The front emergency stop sits beside the robot's mast, facing up, and needs a support. Origin on the button's axis, x forward, y left, z = 0 at its mounting face, which is 600 mm above the ground.

The button is a standard 22 mm panel control: 22.3 mm hole, head 40 mm across, ring nut 30 mm across underneath, body 48 mm deep. The mast is a 40 mm square aluminium tube, 2 mm thick, leaning forward 31°. Its flat side lies at y = 42 mm. At z = 0 that side runs from x = 7.6 to 54.3 mm, and it shifts back 3 mm for every 5 mm down.

People hit stop buttons with a fist; allow 200 N. Nothing may catch a sleeve. It stands in the weather, and we need 20 a year.

Hit with 200 N, the button bends its support with 200 × 42 = 8.4 N·m at the mast. A 5 mm plate, 41 mm wide there, sees 49 MPa. The button also sits 29.5 mm behind the middle of the welded edge, and so twists the plate with 200 × 29.5 = 5.9 N·m, which adds 19 MPa of shear. Together they come to 59 MPa, which 5052 bears even when softened by the weld, as it then still yields only at 65 MPa or more. So a single flat piece will do, with no rib or fold.

It is laser-cut, tumbled, and welded edge-on to the mast. The welded edge runs from x = 9 to 50 mm. The tube leans, so its side lies a little farther back at the plate's underside than at its top, and this edge stays on the flat at both.

From there the plate slants back to the button and ends 21 mm beyond its axis, just past the edge of the 40 mm head. Large radii, 16 and 19 mm, leave no corner for a sleeve. The ring nut has flat metal all round the 22.3 mm hole. It is coated white with the mast, its hole masked.

CAD program (build123d, mm):

```python
"""Stop lug. Holds the front stop button on the mast's right side; about the button."""

from build123d import *

PLATE = 5
CONTROL_HOLE = 22.3  # IEC 60947-5-1 mounting hole for 22 mm controls
COVER_SCREWS_REAR = [(-305, 523), (-261, 548), (-224, 548), (-311, 300)]
MAST_W = 40
STOP_SCREWS = COVER_SCREWS_REAR[1:3]  # these place the robot's other stop button, at the rear; this part has no screws
STOP_BUTTONS = [(600, -62), (sum(x for x, _ in STOP_SCREWS) / 2, 318)]


def outline(corners):
    """A face through the corners (x, y) or (x, y, radius)."""
    with BuildSketch() as shape:
        Polygon(*[tuple(c[:2]) for c in corners], align=None)
        for x, y, radius in (c for c in corners if len(c) > 2 and c[2]):
            fillet(shape.vertices().sort_by_distance((x, y, 0))[0], radius)
    return shape.sketch


def discs(points, d):
    with BuildSketch() as shape:
        with Locations(*points):
            Circle(d / 2)
    return shape.sketch


def pad(sketch, start, end, plane=Plane.XY, mode=Mode.ADD):
    """Extrudes a sketch from start to end along the plane's normal."""
    extrude(plane.offset(min(start, end)) * sketch, amount=abs(end - start), dir=plane.z_dir, mode=mode)


def pocket(sketch, start, end, plane=Plane.XY):
    pad(sketch, start, end, plane, Mode.SUBTRACT)


def holes(points, d, start, end, plane=Plane.XY):
    pocket(discs(points, d), start, end, plane)


mast = -MAST_W / 2 - STOP_BUTTONS[0][1]
with BuildPart() as lug:
    pad(outline([(9, mast), (50, mast), (18, -21, 16), (-21, -21, 19), (-21, 16, 16)]), -PLATE, 0)
    holes([(0, 0)], CONTROL_HOLE, -PLATE, 0)

result = lug.part
```
